Each leg of a Mars rotorcraft swings open and locks before landing; this part hangs it from the frame. Datum: centre of the leg's pivot; x outboard, y up, z along the pivot.

- Frame: flat face at y = 19, from x = −2.3 to 15.7, with M4 threads at x = 2.2 and 11.2.
- Leg: 14 mm wide hinge lug on a 6 mm shoulder screw, 40 long, with an M5 end. Its round rim has 26 mm radius, with a half-round groove at −150° when open. It folds 50° outward and up.
- Latch: bought plunger, 12 mm body, 6 mm pin, 6 mm travel.
- The open position needs fine adjustment, so that the pin drops in freely.
- The opening spring's fixed end presses up at y = 11, z = 12 to 14, out to x = 13.5.
- Worst level landing: 220 N upward at the foot, 274 mm outboard; ground friction pulls the foot inward and relieves this part.
- Six a year, for −90 °C.

The landing tries to fold the leg with 220 × 0.274 = 60 N m. At the rim's 26 mm the latch must hold 2.3 kN, and a pin sticking out of a hole would bend. So a jaw 6.5 mm high follows the rim, and the pin lies half in it and half in the leg's groove, as a key. On 5 × 3 mm the jaw sees about 150 MPa, which 7075 bears.

One ear is 12 mm thick: it seats the plunger's body and holds the M5 thread. The other takes only the screw's plain shank, so 5 mm is enough. The gap is 14.2.

A lug over the rim takes an M4 stop screw for the adjustment. The 8 mm base runs on to z = 16 to back the spring.

Its weak spot is the short base: prying about the frame's outer edge puts about 3.8 kN on the inner M4 screw.

It is milled from solid, with the pivot's holes in both ears cut in one clamping.

The part in CadQuery (millimetres):

```python
"""Leg bracket. A clevis under a node, a corner of the frame: x outward, y up, z along the pivot. The thick ear carries the latch, and the jaw that backs its pin; a lug over the fan, the leg's round rim, takes the stop screw."""

from math import asin, atan2, cos, hypot, radians, sin, tan
import cadquery as cq

PIN_D = 6
NODE_R = 250
NODE_T = 18
NODE_BOTTOM = -30
NODE_X = NODE_R - NODE_T
FOOT_R = 508
ANKLE_Z = -523
SPLAY = 30
LEG_PIVOT_Z = -49
BRACKET_BASE = 8
LEG_PIVOT_R = FOOT_R - (LEG_PIVOT_Z - ANKLE_Z) * tan(radians(SPLAY))
BRACKET_TOP = NODE_BOTTOM - LEG_PIVOT_Z
BRACKET_UNDER, BRACKET_X, THIN_EAR = BRACKET_TOP - BRACKET_BASE, (-8, 26), 5
BRACKET_SCREWS = (NODE_X + 4.5, NODE_R - 4.5)
FLEXURE_W, FAN_R, THICK_EAR, JAW_H = 14, 26, 12, 6.5
EAR_Z = FLEXURE_W / 2 + 0.1
LEG_LATCH_R, LEG_LATCH_ANGLE, LEG_LATCH_BOSS, LEG_LATCH_FLOOR = FAN_R + 0.1, -150, 9.5, 1
LEG_LATCH_D = 12
LEG_LATCH_PIN = 6
LEG_STOP_X = -20
LEG_STOP_BOSS = 4.5
COARSE = {2: 0.4, 2.5: 0.45, 3: 0.5, 4: 0.7, 5: 0.8, 6: 1}


def polar(radius, angle):
    return radius * cos(radians(angle)), radius * sin(radians(angle))


def wrap(*circles, z=0):
    """The outline of a belt laid counter-clockwise round circles (x, y, r): a negative r is hollow, 0 a sharp corner."""
    runs = []
    for (x0, y0, r0), (x1, y1, r1) in zip(circles, circles[1:] + circles[:1]):
        way = atan2(y1 - y0, x1 - x0) + asin((r0 - r1) / hypot(x1 - x0, y1 - y0))
        runs.append(((x0 + r0 * sin(way), y0 - r0 * cos(way)), (x1 + r1 * sin(way), y1 - r1 * cos(way))))
    belt = cq.Workplane("XY", origin=(0, 0, z)).moveTo(*runs[0][0])
    for (_, end), following, circle in zip(runs, runs[1:] + runs[:1], circles[1:] + circles[:1]):
        belt = belt.lineTo(*end)
        if circle[2]:
            belt = belt.tangentArcPoint(following[0], relative=False)
    return belt.close()


BRACKET_Z = (-EAR_Z - THICK_EAR, EAR_Z + THIN_EAR, 16)
BRACKET_SEAT = (7.5, 4.3)  # counterbore: diameter and depth
LEG_LATCH_AT = polar(LEG_LATCH_R, LEG_LATCH_ANGLE)

x0, x1 = BRACKET_X
base = (
    cq.Workplane("XY", origin=(0, 0, BRACKET_Z[0]))
    .polyline([(x0, BRACKET_UNDER), (x1, BRACKET_UNDER), (x1, BRACKET_UNDER + 3), (NODE_R - LEG_PIVOT_R + 2, BRACKET_TOP), (x0, BRACKET_TOP)])
    .close()
    .extrude(BRACKET_Z[2] - BRACKET_Z[0])
)
thick_ear = wrap((*LEG_LATCH_AT, LEG_LATCH_BOSS), (0, 0, -x0), (x1, BRACKET_UNDER, 0), (x0, BRACKET_TOP, 0), z=BRACKET_Z[0]).extrude(THICK_EAR)
thin_ear = wrap((0, 0, -x0), (-x0, BRACKET_UNDER, 0), (x0, BRACKET_UNDER, 0), z=EAR_Z).extrude(THIN_EAR)
stop_lug = cq.Workplane("XY", origin=(LEG_STOP_X - LEG_STOP_BOSS, BRACKET_UNDER, -EAR_Z)).box(
    x0 - LEG_STOP_X + LEG_STOP_BOSS, BRACKET_BASE, LEG_STOP_BOSS + EAR_Z, centered=False
)
fan = cq.Workplane("XY", origin=(0, 0, -EAR_Z)).circle(FAN_R + 0.2).extrude(JAW_H)
jaw = cq.Workplane("XY", origin=(*LEG_LATCH_AT, -EAR_Z)).circle(LEG_LATCH_BOSS).extrude(JAW_H).cut(fan)

part = base.union(thick_ear).union(thin_ear).union(stop_lug).union(jaw)

# node screws and stop screw, from under the base
part = (
    part.copyWorkplane(cq.Workplane("XZ", origin=(0, BRACKET_UNDER, 0)))
    .pushPoints([(x - LEG_PIVOT_R, 0) for x in BRACKET_SCREWS])
    .cboreHole(4.3, *BRACKET_SEAT, depth=BRACKET_BASE + 1)
    .pushPoints([(LEG_STOP_X, 0)])
    .hole(4, BRACKET_BASE + 1)
)

# pivot: reamed in the thin ear, tapped in the thick one
part = (
    part.copyWorkplane(cq.Workplane("XY", origin=(0, 0, BRACKET_Z[1])))
    .pushPoints([(0, 0)])
    .hole(PIN_D + 0.05, THIN_EAR + 1)
    .copyWorkplane(cq.Workplane("XY", origin=(0, 0, -EAR_Z)))
    .pushPoints([(0, 0)])
    .cboreHole(5 - COARSE[5], 5, 11.5, depth=THICK_EAR + 1)
)

# latch: its pocket and pin hole, then the screw from the side
latch_plane = cq.Plane(origin=(*LEG_LATCH_AT, BRACKET_Z[0]), xDir=(1, 0, 0), normal=(0, 0, -1))
screw_plane = cq.Plane(
    origin=(*polar(LEG_LATCH_R + LEG_LATCH_BOSS, LEG_LATCH_ANGLE), BRACKET_Z[0] + 5),
    xDir=(0, 0, 1),
    normal=(*polar(1, LEG_LATCH_ANGLE), 0),
)
part = (
    part.copyWorkplane(cq.Workplane(latch_plane))
    .pushPoints([(0, 0)])
    .cboreHole(LEG_LATCH_PIN + 0.1, LEG_LATCH_D, THICK_EAR - LEG_LATCH_FLOOR, depth=THICK_EAR + JAW_H + 1)
    .copyWorkplane(cq.Workplane(screw_plane))
    .pushPoints([(0, 0)])
    .hole(4, 5.5)
)

result = part
```
